In the head of a corkscrew's handle, a disc spring 8 mm across presses outward on each ear of a swinging arm with 85 N. This piece backs the spring's rim, so that it can't wear into the plated plastic cheek round it. It sits on a 3 mm rivet and fills the 1.8 mm between a steel plate and the spring. The arm's friction may try to turn it with about 30 N mm, and it must not turn in the cheek. The cheek ends in a round of 5.7 mm radius about the rivet. There are two in each corkscrew, so 200,000 a year, and they get wet.

A round washer could creep round with the arm and grind the plastic, so this one has six teeth that key into the cheek. They reach 9 mm across from a 7.5 mm root, which leaves about 1 mm of plastic outside them. The spring's 8 mm rim rests on the teeth.

The piece is 420 stainless, hardened, because the spring's thin rim bears on it. It is blanked from strip 1.8 mm thick, the full depth between plate and spring, so no second spacer is needed.

The teeth are 2.2 mm wide. That is more than the strip's thickness, so the punch's teeth are strong enough to last. The die's sections fill the gaps between the teeth, which narrow to 1.7 mm at the root. That is just under the thickness, but these sections stand in only 0.75 mm and widen outward, so they are strong enough too. The washer's teeth have corners rounded to 0.7 mm, which is kinder to the cheek. The bore is 3.1 mm, free on the rivet.

CAD program (CadQuery, mm):

```python
"""Toothed washer."""

import cadquery as cq

PIVOT_HOLE = 3.1
WASHER_T, WASHER_D, WASHER_ROOT_D, WASHER_TEETH, WASHER_TOOTH_W = 1.8, 9, 7.5, 6, 2.2


tooth = (
    cq.Workplane("XY")
    .rect(2, WASHER_TOOTH_W)
    .extrude(WASHER_T)
    .edges("|Z")
    .fillet(0.7)
)
teeth = (
    cq.Workplane("XY")
    .polarArray(WASHER_D / 2 - 1, 0, 360, WASHER_TEETH)
    .eachpoint(lambda loc: tooth.val().moved(loc))
)

washer = (
    cq.Workplane("XY")
    .circle(WASHER_ROOT_D / 2)
    .extrude(WASHER_T)
    .union(teeth)
    .cut(cq.Workplane("XY").circle(PIVOT_HOLE / 2).extrude(WASHER_T))
)

result = washer
```
